On a desktop compressor, an airbrush rests in a holder that turns by hand and can be pulled out, and this socket carries the holder on a steel bracket. The bracket is 2 mm thick, with a 3.2 mm screw hole under the socket's axis and a 2.3 mm hole 5.8 mm to one side; the socket's top face lies 20.5 mm above it. On the other side, 6.3 mm from the same axis, the bracket starts to bend upward with an inside radius of 2 mm. The holder has a 1:10 taper pin, 10.56 mm across where it is level with that face when first seated, reaching 9.3 mm down; it must turn stiffly and stay put. An airbrush weighs about 2 N, but a knock can push sideways with 50 N, 21 mm above the top face. Each of the 20,000 compressors a year takes one.

A knock of 50 N acts 41.5 mm above the bracket, which makes 2.1 N m at the foot. The foot therefore spreads: two ribs, 18 mm long at the top, cross a 14.6 mm web, and the single screw sees up to about 340 N, when the knock comes along the shorter web, towards the bracket's bend.

The taper hole is 10.5 mm at the top and 10.5 mm deep. That leaves more than 1 mm below the pin, so it can wedge deeper as mouldings vary and still grip. A square collar, 18.5 mm wide and 3 mm thick, keeps the mouth from spreading.

Below the hole the tube narrows to a boss with a 2.3 mm pilot for a 2.9 mm tapping screw from beneath. A 2 mm peg enters the second hole and stops the socket from turning with the holder.

Left square, the web's end opposite the peg fouls the bracket: at the foot it reaches 7.1 mm from the axis, 0.8 mm into the bend, which has risen 0.16 mm there, so the socket would stand crooked. That end therefore has a 1 mm chamfer along its lower edge, which stops the foot 0.2 mm short of the bend. The foot tips about a line 6.1 mm out on that side; on the peg's side it is 7.1 mm, and the screw sees about 290 N.

ABS is tough and moulds in one shot, with ribs in place of solid bulk to avoid sink marks. I estimate 21 MPa at 50 N, about half its yield: fine for a knock, but not for a load left hanging.

The part in CadQuery (millimetres):

```python
"""Holder socket. A ribbed tube under a square collar, pegged and screwed on the ring bracket; the origin is on its top."""

import cadquery as cq

RING_T = 2
SOCKET_H = 20.5
SOCKET_R = 7
SOCKET_WEB = (14.6, 2.8)
WEB_REACH = 6.1  # at the foot, opposite the peg; the bracket's bend starts at 6.3
SOCKET_RIB = (3.2, 18)
SOCKET_COLLAR = (18.5, 18.5, 3)
PEG_X = -5.8
PEG_D = 2
PILOT_D = 2.3
PILOT_L = 8.2
PILOT_BOSS_R = 3.2
SWIVEL_D = 10.5
SWIVEL_L = 10.5
SWIVEL_TAPER = 1 / 10
SWIVEL_ROOM = 1.2


def turned(*corners):
    """A solid about Z from (radius, z) corners."""
    return cq.Workplane("XZ").polyline(corners).close().revolve(360, (0, 0, 0), (0, 1, 0))


def drafted(outline, height, angle, edge=0):
    """A prism on XY that narrows as it rises, with its top edge rounded."""
    part = cq.Workplane("XY").placeSketch(outline).extrude(height, taper=angle)
    if edge:
        part = part.faces(">Z").edges().fillet(edge)
    return part


def rounded(width, height, radius):
    return cq.Sketch().rect(width, height).vertices().fillet(radius).reset()


def swivel_pin(short=0, tight=0):
    """A self-holding taper through the socket's top face, with room to wedge deeper or higher as the mouldings vary."""
    top, tip = SWIVEL_ROOM, short - SWIVEL_L
    return turned((0, top), *[((SWIVEL_D + tight + z * SWIVEL_TAPER) / 2, z) for z in (top, tip)], (0, tip - 0.2))


length, width, thickness = SOCKET_COLLAR
floor = -SWIVEL_L - 2

rib = drafted(rounded(*SOCKET_RIB, 0.6), SOCKET_H, 0.6)
part = (
    drafted(rounded(length, width, 2), thickness, 1.5, 0.8)
    .union(drafted(rounded(*SOCKET_WEB, 0.6), SOCKET_H, 0.6))
    .union(rib.translate((-PILOT_BOSS_R, 0, 0)))
    .union(rib.translate((PILOT_BOSS_R, 0, 0)))
    .rotate((0, 0, 0), (1, 0, 0), 180)
)
part = part.union(
    turned((0, 0), (SOCKET_R, 0), (SOCKET_R - 0.4, floor), (PILOT_BOSS_R + 0.2, floor), (PILOT_BOSS_R, -SOCKET_H), (0, -SOCKET_H))
)
part = part.cut(swivel_pin())

foot = cq.Workplane("XY", origin=(0, 0, -SOCKET_H))
pilot = foot.circle(PILOT_D / 2).extrude(PILOT_L)
peg = foot.center(PEG_X, 0).circle(PEG_D / 2).extrude(-RING_T)
# Chamfers the web's end at 45 degrees, to clear the bend
bend_room = cq.Workplane("XZ", origin=(WEB_REACH, 0, -SOCKET_H)).polyline([(-1, -1), (2, -1), (2, 2)]).close().extrude(SOCKET_WEB[1], both=True)

result = part.cut(pilot).cut(bend_room).union(peg)
```
